Close the rear of a controller case so that nobody can touch mains through the 14 mm lever slots of the surrounding box. Datum: the centre of the board's rear face, seen from the front.

The case's rim is 16.9 mm behind it, 113.5 × 73.5 mm outside. A gate stub up to 0.5 mm high may stand in the middle of one long rim. The board is 1.6 mm thick with 2.7 mm holes at (±48.5, ±29). In front of them are case bosses with pilots for 2.2 mm tapping screws, 9.5 mm long.

A live heat sink at (34, -4) stands 20.3 mm off the board; its triac gives off 1.3 W, which must escape. Three mains wires, 2 mm thick at 7.62 mm pitch, leave at (46.5, 12), and four 1.2 mm wires at 2.5 mm pitch at (-48, -10), both rows along y. We make 2,000 a year.

The live heat sink stands taller than the case is deep, so the back is a tray rather than a flat lid. It is 9 mm deep with 1.8 mm walls, injection moulded in flame-retardant ABS. Inside, it leaves 24.4 mm behind the board, 4.1 mm more than the sink needs.

Four posts reach from the tray to the board. The board's own screws pass through them into the case, so one set of screws holds both. The posts are bored from behind to leave a 3 mm floor under each screw head. The 9.5 mm screws can then still reach 4.9 mm into the bosses, and the posts mould without thick sections.

Nine slots let the heat out. They are 40 mm long but only 2 mm wide, which keeps fingers off the sink. Two 4 × 20 mm slots pass the wires.

The tray sits 0.3 mm behind the rim. Notches 1 mm deep in both long edges clear the gate stub by 0.8 mm, whichever way round the back is fitted.

The model, in FreeCAD:

```python
"""Case back. Shuts the board's mains side off from the lever slots; the board's screws hold it by its posts.
The origin lies 7.1 mm in front of the centre of the board's rear face; z points to the front."""

import math

import FreeCAD as App
import Part
from FreeCAD import Vector

SIDES = (-1, 1)  # signs of the posts' x and y
CASE_W = 114
CASE_H = 74
CASE_DEPTH = 24
CASE_PLAY = 0.3
TRAY_DEPTH, TRAY_WALL, POST_D, POST_BORE, POST_FLOOR = 9, 1.8, 8, 5.2, 3  # the case's back
RELIEF_W, RELIEF_DEPTH = 10, 1  # in the back's rim, over the stub of the case's gate
TRAY_VENTS, TRAY_PITCH, TRAY_VENT, WIRE_SLOT = 9, 7, (2, 40), (4, 20)
BOARD_T = 1.6
BOARD_GAP = 5.5
BOARD_HOLE = 2.7
BOSSES = [(s * 48.5, t * 29) for s in SIDES for t in SIDES]
MAINS_PLUG, SIGNAL_PLUG = (46.5, 12), (-48, -10)  # connectors on the back of the board
TRAY_TOP, BOARD_BACK = -CASE_DEPTH - CASE_PLAY, -BOARD_GAP - BOARD_T
TRAY_BOTTOM = TRAY_TOP - TRAY_DEPTH
Z_AXIS = Vector(0, 0, 1)


def tapered_bar(width, length, depth, taper):
    """Bar along y, hanging from the tray's top; its width narrows downwards."""
    top = width / 2
    bottom = top - depth * math.tan(math.radians(taper))
    y = -length / 2
    profile = Part.makePolygon([
        Vector(-top, y, TRAY_TOP),
        Vector(top, y, TRAY_TOP),
        Vector(bottom, y, TRAY_TOP - depth),
        Vector(-bottom, y, TRAY_TOP - depth),
        Vector(-top, y, TRAY_TOP),
    ])
    return Part.Face(profile).extrude(Vector(0, length, 0))


def tapered_block(width, height, radius, depth, taper, edge_radius):
    """Block with round corners, hanging from the tray's top; it narrows downwards to a rounded edge."""
    x, y = width / 2 - radius, height / 2 - radius  # centres of the corners
    bottom = TRAY_TOP - depth
    across = tapered_bar(width, 2 * y, depth, taper)
    along = tapered_bar(height, 2 * x, depth, taper).rotated(Vector(0, 0, 0), Z_AXIS, 90)
    corner = Part.makeCone(
        radius - depth * math.tan(math.radians(taper)), radius, depth, Vector(0, 0, 0), Z_AXIS, 90
    )
    corners = [
        corner.rotated(Vector(0, 0, 0), Z_AXIS, angle).translated(Vector(s * x, t * y, bottom))
        for angle, s, t in ((0, 1, 1), (90, -1, 1), (180, -1, -1), (270, 1, -1))
    ]
    block = across.multiFuse([along] + corners).removeSplitter()
    return block.makeFillet(edge_radius, [e for e in block.Edges if e.BoundBox.ZMax < bottom + 0.01])


def boss_cones(r1, r2, height):
    return [Part.makeCone(r1, r2, height, Vector(x, y, TRAY_BOTTOM)) for x, y in BOSSES]


def post_bores():
    holes = [
        Part.makeCylinder(BOARD_HOLE / 2, BOARD_BACK - TRAY_BOTTOM, Vector(x, y, TRAY_BOTTOM))
        for x, y in BOSSES
    ]
    return holes + boss_cones(POST_BORE / 2 + 0.3, POST_BORE / 2, BOARD_BACK - POST_FLOOR - TRAY_BOTTOM)


def tray_room():
    return tapered_block(
        CASE_W - 2 * (CASE_PLAY + TRAY_WALL),
        CASE_H - 2 * (CASE_PLAY + TRAY_WALL),
        1.2,
        TRAY_DEPTH - TRAY_WALL,
        1,
        0.7,
    )


def gate_relief():
    """Notches both long rims, so that the stub is clear whichever way round the back lies."""
    return tapered_bar(RELIEF_W, CASE_H + 2, RELIEF_DEPTH, 15)


def floor_slot(x, y, size, radius):
    width, height = size
    slot = Part.makeBox(width, height, TRAY_WALL, Vector(x - width / 2, y - height / 2, TRAY_BOTTOM))
    return slot.makeFillet(radius, [e for e in slot.Edges if e.BoundBox.ZLength > TRAY_WALL / 2])


vents = [
    floor_slot((i - (TRAY_VENTS - 1) / 2) * TRAY_PITCH, 0, TRAY_VENT, 0.8)
    for i in range(TRAY_VENTS)
]
wire_slots = [floor_slot(x, y, WIRE_SLOT, 1.5) for x, y in (MAINS_PLUG, SIGNAL_PLUG)]

back = tapered_block(CASE_W - 2 * CASE_PLAY, CASE_H - 2 * CASE_PLAY, 3, TRAY_DEPTH, 1, 2)
back = back.cut(tray_room()).cut(gate_relief())
back = back.multiFuse(boss_cones(POST_D / 2 + 0.3, POST_D / 2, BOARD_BACK - TRAY_BOTTOM))
back = back.cut(post_bores()).cut(vents + wire_slots)

result = back.removeSplitter()
Part.show(result)
```
